- Job: body of a child's tendon-driven prosthetic left hand. Datum: middle of the wrist axis; x to the elbow, y to the thumb, z out of the back.
- Forearm: two 9 mm pins along y, each with a 17.5 mm cap from y = ±34.6 to ±40; side pads end at y = ±29.2. Its 51 mm round front edge tops out at z = 21 and reaches x = −8. Stop faces: x = 8 below the axis; x = −2.8 at z = 8.4 to 12.7. The hand must not fold.
- Finger pivots: x = −82, −82, −79.5, −70.5; y = 22.5, 6.5, −9.5, −25.5; z = −2. Thumb pivot: (−29, 49.5, −0.5), axis along (0.80, −0.58, −0.14), straight thumb pointing along (0.30, 0.58, −0.75).
- Digit tongues: 6 mm wide, 5.5 mm radius, turning 90° on 5 mm pins. A 4 mm fin stops each, 3 mm behind its pivot, up to 11.2 mm above it.
- One 7.9 mm elastic opens each knuckle.
- Five 0.55 mm lines arrive near (17, −4, 22), 45 N each.
- 25 N backward, 68 mm beyond a knuckle.
- A glued star badge, 14.5 mm to its points.
- 40 a year.

Five lines have to fan out from one place to five digits, so the roof is also the cable duct. It is 5 mm thick, with 2 mm tunnels centred 2.6 mm under the skin: 1.6 mm of cover above and 1.4 mm below.

I print it in PLA, open side down, with support under the roof and the thumb's knuckle.

- Two 5 mm ears stand outside the forearm's pads. Square heels on them meet the stop faces below the axis, and the palm's rear edge meets those above, so the wrist stays put.
- Each tongue turns in a 6.6 mm slot. Index and middle share an axis and one pin bore; ring and little finger have their own.
- A post behind each pivot takes both the elastic and the stop. The backward push gives 25 × 68 / 8.4 = 200 N on 23 mm², or 9 MPa. The thumb's post has no back of the hand behind it, so a conical buttress carries it.
- The badge gets a flat seat in a raised star.

The part in CadQuery (millimetres):

```python
"""Palm."""

from math import cos, hypot, radians, sin, sqrt
import cadquery as cq

RUN = 0.4  # room round the tongues, caps and badge, on the radius; and in the pin heads' pockets, on the width
PUSH = 0.2  # on the diameter, where a pin is pushed home
SIDE = 0.3  # between faces that pass each other
LEAD = 0.4  # lead-in chamfers
FAR = 80  # reach of a cut that goes right through
FINGER_PITCH, FINGERS_Y, KNUCKLE_Z = 16, -1.5, -2
KNUCKLE_X = {"index": -82, "middle": -82, "ring": -79.5, "little": -70.5}
THUMB_AT, THUMB_SPLAY, THUMB_DIP = (-29, 49.5, -0.5), 27, 49
THUMB_ROLL = 12  # about its own length, which aims it at the index and middle fingertips
TONGUE_W = 6
TONGUE_R = 5.5
FIN_W = 4
FORK_W, SLOT_BACK = TONGUE_W + 2 * SIDE, TONGUE_R + RUN
CHEEK_R, KNUCKLE_W = 6, 14
KNUCKLE_STOP = 3
BAND_REAR, BAND_FRONT, BAND_LEVEL = 7, -2, 9  # hooks and underside from the pivot
BAND_T, LIP, LIP_LAND, GROOVE_W = 1.2, 0.6, 0.4, 7.8
TUNNEL_D = 2
SHEAVE_R = 4.3
DROP_X, GROOVE_END = 11, 20  # behind the knuckle: where the tendon drops, and where its open groove ends
GROOVE_FLOOR, GROOVE_TOP = (7, 14), 21  # above the knuckle: that groove's floor at its two ends, and its cut
DROP_MOUTH = (6.5, 2.8, 3)  # the cross pocket behind the band post: width, length, floor
PIN_D, PIN_NECK_D, PIN_FLAT = 5, 4.1, 1.9  # flat: below the axis
PIN_HEAD_W, PIN_HEAD_L, PIN_NOSE, PIN_BARB = 6.2, 1.2, 1.2, 0.45
WRIST_PIN_D = 9
PALM_BASE, PALM_WALL = KNUCKLE_Z - CHEEK_R, 5
PALM_ROWS = [(-3, 0, -34, 34, 27, 2.5, 3), (-18, 1, -35, 34.5, 26, 2.7, 3.2), (-34, 3, -35, 33.5, 24, 3, 3.5),
             (-50, 7, -34, 32, 20.5, 3.2, 3.5), (-64, 10, -32.8, 30.5, 14, 4, 4.6), (-76.5, 12, -32, 29, 4.5, 5, 6)]
PALM_EASE = 1.2
CHINE_AT, CHINE = 135, (1.2, 1.4, 1.1, 0.5, 0.2, 0.2)  # the crease along the little-finger side: its angle, and how far it stands out at each section
HOLLOW_END = (-60, 10, -27, 25, 7.5, 3, 3.5)
TUNNEL_DEPTH = 2.6
FAN_Y = {"thumb": 11, "index": 4, "middle": -3, "ring": -10, "little": -17}  # where the tendons enter the roof
FAN_SHARES = (0.14, 0.5, 0.9)  # how far they have spread at the next sections
GROOVE_RISE = {"index": 4.1, "middle": 4.8, "ring": 5.2, "little": 4.8}  # their mouths, above the band
THUMB_GROOVE, THUMB_GROOVE_W = [(-25, 13, 22.3), (-32.5, 21, 19.4), (-38.5, 27.5, 14.8)], 3
THUMB_TUNNEL = (20.5, -0.5, 8)  # in the boss
THUMB_MOUTH = -12.5  # below the thumb's pivot: on this long lever the thumb takes as much line as a finger
THUMB_BOSS_ROWS = [(-7, KNUCKLE_W, 9, 6), (7, KNUCKLE_W, 11.5, 6), (29, 20, 14.5, 3)]  # x, width, top, fullness
BUTTRESS_X, BUTTRESS_RADII = 5, (6.5, 5)  # round the thumb's band post, from the pivot's level to the band's
STAR_AT, STAR_LEAN, STAR_TURN = (-34, -5, 24), (1, -8), 176
STAR_R, STAR_RISE, STAR_WAIST = 24, 1.2, 0.4
BADGE_R = 14.5
EAR_R = 8
EAR_IN = 29.5
EAR_OUT = 34.5
CAP_D = 17.5
CAP_H = 5.4
SHELL_FRONT = -EAR_R


def pos(x, y, z):
    return cq.Location((x, y, z))


def turn(axis, angle):
    return cq.Location((0, 0, 0), axis, angle)


X, Y, Z = (1, 0, 0), (0, 1, 0), (0, 0, 1)
THUMB_BOSS = pos(*THUMB_AT) * turn(Z, -90 - THUMB_SPLAY)
STAR_SEAT = pos(*STAR_AT) * turn(X, STAR_LEAN[0]) * turn(Y, STAR_LEAN[1])
SOCKETS = {name: pos(x, FINGERS_Y + (1.5 - k) * FINGER_PITCH, KNUCKLE_Z) for k, (name, x) in enumerate(KNUCKLE_X.items())}
THUMB_TILT = turn(Y, -THUMB_DIP) * turn(X, -THUMB_ROLL)
SOCKETS["thumb"] = THUMB_BOSS * THUMB_TILT


def across(start, way):
    """A pin's place: its head at y = start, its nose toward way * y, its own y toward way * z, its round side to +x."""
    return cq.Location(cq.Plane((0, start, 0), (0, way, 0), (1, 0, 0)))


KNUCKLE_NECK = 2 * PIN_NOSE + SIDE
LONG_PIN_L = KNUCKLE_W + FINGER_PITCH
LONG_PIN = SOCKETS["index"] * across(KNUCKLE_W / 2, -1)
KNUCKLE_PINS = [SOCKETS[name] * across(-KNUCKLE_W / 2, 1) for name in ("ring", "little", "thumb")]


def placed(part, place):
    return part.val().moved(place)


def spot(place, x=0, y=0, z=0):
    return cq.Vector(*(place * pos(x, y, z)).toTuple()[0])


def polar(radius, angle):
    return cq.Vector(radius * cos(radians(angle)), radius * sin(radians(angle)), 0)


def squircle(angle, fullness):
    """A point of a unit outline: fullness 2 is a circle, 6 nearly a square."""
    way = polar(1, angle)
    return way * (abs(way.x) ** fullness + abs(way.y) ** fullness) ** (-1 / fullness)


def bore(diameter, length):
    """A hole along y with a lead-in at both mouths."""
    r, half = diameter / 2, length / 2
    return (
        cq.Workplane("XY")
        .polyline([(0, -half), (r + LEAD, -half), (r, LEAD - half), (r, half - LEAD), (r + LEAD, half), (0, half)])
        .close()
        .revolve(360, (0, 0), (0, 1))
    )


def band_hook(face, hook, level, root):
    """A fin from its stop face to a round end, whose lip leans out over the band."""
    def profile(z, end):
        return (
            cq.Workplane("XY", origin=(0, 0, z))
            .moveTo(face, -FIN_W / 2)
            .lineTo(end, -FIN_W / 2)
            .threePointArc((end + FIN_W / 2, 0), (end, FIN_W / 2))
            .lineTo(face, FIN_W / 2)
            .close()
        )

    top = level + BAND_T
    lip = cq.Solid.makeLoft([profile(top, hook).val(), profile(top + LIP, hook + LIP).val()], True)
    return (
        profile(root, hook).extrude(top - root)
        .union(lip)
        .union(profile(top + LIP, hook + LIP).extrude(LIP_LAND))
    )


def band_groove():
    return (
        cq.Workplane("XY", origin=((BAND_REAR + BAND_FRONT) / 2, 0, BAND_LEVEL))
        .slot2D(BAND_REAR - BAND_FRONT + LIP + GROOVE_W, GROOVE_W)
        .extrude(GROOVE_W)
    )


def pin_seat(length, neck):
    """A finger pin's seat along x: keyed pocket for the head, push-fit bores for journal and neck, room for the barb."""
    r, neck_r = (PIN_D + PUSH) / 2, (PIN_NECK_D + PUSH) / 2
    ledge, step, end = length - PIN_NOSE - PUSH / 2, length - neck + PUSH / 2, length + RUN
    pocket = cq.Workplane("XY", origin=(-PIN_HEAD_L, 0, (PIN_D / 2 - PIN_FLAT) / 2)).box(
        2 * PIN_HEAD_L, PIN_HEAD_W + RUN, PIN_D / 2 + PIN_FLAT + RUN, centered=(False, True, True))
    return (
        cq.Workplane("XY")
        .polyline([(0, 0), (end, 0), (end, r + PUSH), (ledge, r + PUSH), (ledge, neck_r),
                   (step + PIN_BARB, neck_r), (step, r), (PIN_HEAD_L, r), (PIN_HEAD_L, PIN_FLAT), (0, PIN_FLAT)])
        .close()
        .revolve(360, (0, 0), (1, 0))
        .union(pocket)
    )


def palm_section(x, skew, y0, y1, top, full0, full1, base=PALM_BASE, chine=0):
    """An arch on a flat base."""
    angles = range(0, 181, 15)
    units = [squircle(angle, full1 if angle < 90 else full0) for angle in angles]
    points = [cq.Vector((y0 + y1 + (y1 - y0) * unit.x) / 2, base + (top - base) * unit.y, 0) for unit in units]
    crease = angles.index(CHINE_AT)
    points[crease] = points[crease] + polar(chine, CHINE_AT)
    arches = [points[:crease + 1], points[crease:]] if chine else [points]
    section = cq.Workplane(cq.Plane((x, 0, 0), polar(1, 90 + skew).toTuple(), polar(1, skew).toTuple()))
    for arch in arches:
        section = section.spline(arch, parameters=list(range(len(arch))))
    return section.close().val()


def in_roof(row, y):
    """The point of a palm section that lies at a tunnel's depth under the skin."""
    x, skew, y0, y1, top, full0, full1 = row
    out = (2 * y - y0 - y1) / (y1 - y0)
    n = full1 if out > 0 else full0
    return cq.Vector(x, 0, PALM_BASE + (top - PALM_BASE) * (1 - abs(out) ** n) ** (1 / n) - TUNNEL_DEPTH) + polar(y, 90 + skew)


def tunnel_ways(name):
    """A tendon's tunnels through the palm's roof, from the wrist on. The thumb's has two, with an open groove between."""
    entry = in_roof(PALM_ROWS[0], FAN_Y[name]) + cq.Vector(1, 0, 0)
    if name == "thumb":
        start, crest, end = map(cq.Vector, THUMB_GROOVE)
        return [[entry, in_roof(PALM_ROWS[1], FAN_Y[name]), start + (crest - start).normalized()],
                [end + (crest - end).normalized(), spot(THUMB_BOSS, *THUMB_TUNNEL), spot(SOCKETS[name], CHEEK_R - 1, 0, THUMB_MOUTH)]]
    lane = spot(SOCKETS[name]).y
    inside = [in_roof(row, FAN_Y[name] + (lane - FAN_Y[name]) * share) for row, share in zip(PALM_ROWS[1:], FAN_SHARES)]
    return [[entry, *inside, spot(SOCKETS[name], GROOVE_END - 2, 0, BAND_LEVEL + GROOVE_RISE[name])]]


def star(radius):
    corners = [polar(radius * (STAR_WAIST if k % 2 else 1), STAR_TURN + 36 * k) for k in range(10)]
    return cq.Workplane("XY").polyline([(corner.x, corner.y) for corner in corners]).close()


def knuckle_socket():
    """What one digit needs cut from the palm: the slot for its tongue, and the groove for its band."""
    return (
        cq.Workplane("XZ")
        .moveTo(-2 * CHEEK_R, -2 * CHEEK_R)
        .lineTo(SLOT_BACK, -2 * CHEEK_R)
        .lineTo(SLOT_BACK, 0)
        .tangentArcPoint((KNUCKLE_STOP, sqrt(SLOT_BACK ** 2 - KNUCKLE_STOP ** 2)), relative=False)
        .lineTo(KNUCKLE_STOP, 3 * CHEEK_R)
        .lineTo(-2 * CHEEK_R, 3 * CHEEK_R)
        .close()
        .extrude(FORK_W / 2, both=True)
        .union(band_groove())
    )


def tendon_drop():
    """A finger tendon's way from its open groove down behind the band post and round a bar."""
    bar = DROP_X - TUNNEL_D / 2 - SLOT_BACK
    rear = DROP_X + TUNNEL_D / 2
    bar_z = bar / 2 - SHEAVE_R
    width, length, floor = DROP_MOUTH
    mouth = (
        cq.Workplane("XY", origin=(DROP_X + (length - TUNNEL_D) / 2, 0, floor))
        .slot2D(width, length, 90)
        .extrude(GROOVE_TOP - floor)
    )
    return (
        cq.Workplane("XZ")
        .moveTo(0, -2 * CHEEK_R)
        .lineTo(rear, -2 * CHEEK_R)
        .lineTo(rear, GROOVE_FLOOR[0])
        .lineTo(GROOVE_END, GROOVE_FLOOR[1])
        .lineTo(GROOVE_END, GROOVE_TOP)
        .lineTo(SLOT_BACK + bar, GROOVE_TOP)
        .lineTo(SLOT_BACK + bar, bar_z)
        .threePointArc((SLOT_BACK + bar / 2, bar_z - bar / 2), (SLOT_BACK, bar_z))
        .lineTo(0, bar_z)
        .close()
        .extrude((TUNNEL_D + PUSH) / 2, both=True)
        .union(mouth)
    )


skin = cq.Workplane(obj=cq.Solid.makeLoft([palm_section(*row, chine=chine) for row, chine in zip(PALM_ROWS, CHINE)]))
skin = skin.faces(">X").edges().filter(lambda edge: edge.Center().z > 0).fillet(PALM_EASE)

# Raised star that follows the back of the hand
relief = (
    star(STAR_R).extrude(FAR)
    .translate((STAR_AT[0], STAR_AT[1], 0))
    .intersect(skin.translate((0, 0, STAR_RISE)))
)

# Thumb boss: it twists into a round nose that points down, notched underneath for the link's full curl
sections = [palm_section(x, 0, -width / 2, width / 2, top, fullness, fullness, base=-2 * CHEEK_R) for x, width, top, fullness in THUMB_BOSS_ROWS]
nose = THUMB_TILT * turn(Y, THUMB_DIP)
nose_side = (
    cq.Workplane("XZ")
    .moveTo(0, CHEEK_R)
    .threePointArc((-CHEEK_R, 0), (0, -CHEEK_R))
    .lineTo(CHEEK_R, -CHEEK_R)
    .lineTo(CHEEK_R, -FAR)
    .lineTo(FAR, -FAR)
    .lineTo(FAR, CHEEK_R)
    .close()
    .extrude(FAR, both=True)
)
above_base = cq.Workplane("XY", origin=(0, 0, PALM_BASE - THUMB_AT[2])).box(2 * FAR, 2 * FAR, FAR, centered=(True, True, False))
boss = (
    cq.Workplane(obj=cq.Solid.makeLoft([sections[0].moved(nose), sections[1].moved(nose), sections[2]], True))
    .intersect(cq.Workplane(obj=placed(nose_side, THUMB_TILT)))
    .intersect(above_base)
)

palm = skin.union(relief).cut(placed(star(BADGE_R + RUN).extrude(PALM_WALL), STAR_SEAT))

# Knuckles, stepped back toward the little finger
for name in KNUCKLE_X:
    to_thumb, to_little = ((KNUCKLE_W if name == outer else FINGER_PITCH) / 2 for outer in ("index", "little"))
    knuckle = (
        cq.Workplane("XZ", origin=(0, to_thumb, 0))
        .moveTo(0, CHEEK_R)
        .threePointArc((-CHEEK_R, 0), (0, -CHEEK_R))
        .lineTo(2 * CHEEK_R, -CHEEK_R)
        .lineTo(2 * CHEEK_R, 0)
        .lineTo(CHEEK_R, CHEEK_R)
        .close()
        .extrude(to_thumb + to_little)
    )
    palm = palm.union(placed(knuckle, SOCKETS[name]))

# Room above the little finger's cheek for the hood of its link
hood = (
    cq.Workplane("XZ")
    .moveTo(-CHEEK_R, 0)
    .lineTo(-CHEEK_R, 2 * CHEEK_R)
    .lineTo(0, 2 * CHEEK_R)
    .lineTo(0, CHEEK_R)
    .threePointArc(polar(CHEEK_R, 135), (-CHEEK_R, 0))
    .close()
    .extrude(KNUCKLE_W / 2, both=True)
)
palm = palm.cut(placed(hood, SOCKETS["little"]))
palm = palm.union(placed(boss, THUMB_BOSS))

# A buttress carries the thumb's stop up to its band, as the back of the hand does the fingers'
buttress = cq.Solid.makeCone(*BUTTRESS_RADII, BAND_LEVEL)
palm = palm.union(buttress.moved(SOCKETS["thumb"] * pos(BUTTRESS_X, 0, 0)))

# Open hollow underneath
rows = [(x + (k == 0), skew, y0 + PALM_WALL, y1 - PALM_WALL, top - PALM_WALL, *n) for k, (x, skew, y0, y1, top, *n) in enumerate(PALM_ROWS[:4])]
palm = palm.cut(cq.Solid.makeLoft([palm_section(*row, base=PALM_BASE - 1) for row in (*rows, HOLLOW_END)]))

# Wrist ears with square heels, faced on both sides
for y in (-EAR_IN, EAR_OUT):
    ear = (
        cq.Workplane("XZ", origin=(0, y, 0))
        .moveTo(-EAR_R, PALM_BASE)
        .lineTo(EAR_R, PALM_BASE)
        .lineTo(EAR_R, 0)
        .threePointArc((0, EAR_R), (-EAR_R, 0))
        .close()
        .extrude(EAR_OUT - EAR_IN)
    )
    palm = palm.union(ear)
palm = palm.cut(
    cq.Workplane("XY", origin=(SHELL_FRONT - 1, -EAR_IN, -FAR))
    .box(FAR - SHELL_FRONT + 1, 2 * EAR_IN, FAR + EAR_R + 1, centered=False)
)
for y in (-EAR_OUT, EAR_OUT + CAP_H):
    palm = palm.cut(cq.Workplane("XZ", origin=(0, y, 0)).circle(CAP_D / 2 + RUN).extrude(CAP_H))
for way in (1, -1):
    palm = palm.cut(bore(WRIST_PIN_D + PUSH, EAR_OUT - EAR_IN).translate((0, way * (EAR_IN + EAR_OUT) / 2, 0)))

# Sockets, band posts and pin seats
socket = knuckle_socket()
for place in SOCKETS.values():
    palm = palm.cut(placed(socket, place))
post = band_hook(KNUCKLE_STOP, BAND_REAR, BAND_LEVEL, root=TONGUE_R)
for place in SOCKETS.values():
    palm = palm.union(placed(post, place))
drop = tendon_drop()
for name in KNUCKLE_X:
    palm = palm.cut(placed(drop, SOCKETS[name]))
palm = palm.cut(placed(pin_seat(LONG_PIN_L, KNUCKLE_NECK), LONG_PIN))
for place in KNUCKLE_PINS:
    palm = palm.cut(placed(pin_seat(KNUCKLE_W, KNUCKLE_NECK), place))

# Gaps between the knuckles, where tweezers reach the barb to take a finger off
for place, length in zip((LONG_PIN, *KNUCKLE_PINS[:2]), (LONG_PIN_L, KNUCKLE_W, KNUCKLE_W)):
    x0, x1 = length - PIN_NOSE - PUSH / 2, length + (FINGER_PITCH - KNUCKLE_W) / 2
    gap = cq.Workplane("XY", origin=(x0, -2 * CHEEK_R, -CHEEK_R - 1)).box(x1 - x0, 4 * CHEEK_R, CHEEK_R + 1, centered=False)
    palm = palm.cut(placed(gap, place))

# The thumb's tendon crosses the shoulder of the palm in an open groove
start, end = cq.Vector(THUMB_GROOVE[0]), cq.Vector(THUMB_GROOVE[-1])
floor = [(z - start.z - TUNNEL_D / 2 - PUSH, hypot(x - start.x, y - start.y)) for x, y, z in THUMB_GROOVE]
palm = palm.cut(
    cq.Workplane(cq.Plane(start.toTuple(), (0, 0, 1), (end - start).cross(cq.Vector(0, 0, -1)).toTuple()))
    .polyline([*floor, (PALM_WALL, floor[-1][1]), (PALM_WALL, 0)])
    .close()
    .extrude(THUMB_GROOVE_W / 2, both=True)
)

# Tendon tunnels
for points in [points for name in SOCKETS for points in tunnel_ways(name)]:
    way = cq.Edge.makeSpline(points)
    mouth = cq.Wire.makeCircle(TUNNEL_D / 2, way.startPoint(), way.tangentAt(0))
    palm = palm.cut(cq.Solid.sweep(mouth, [], way))

result = palm
```
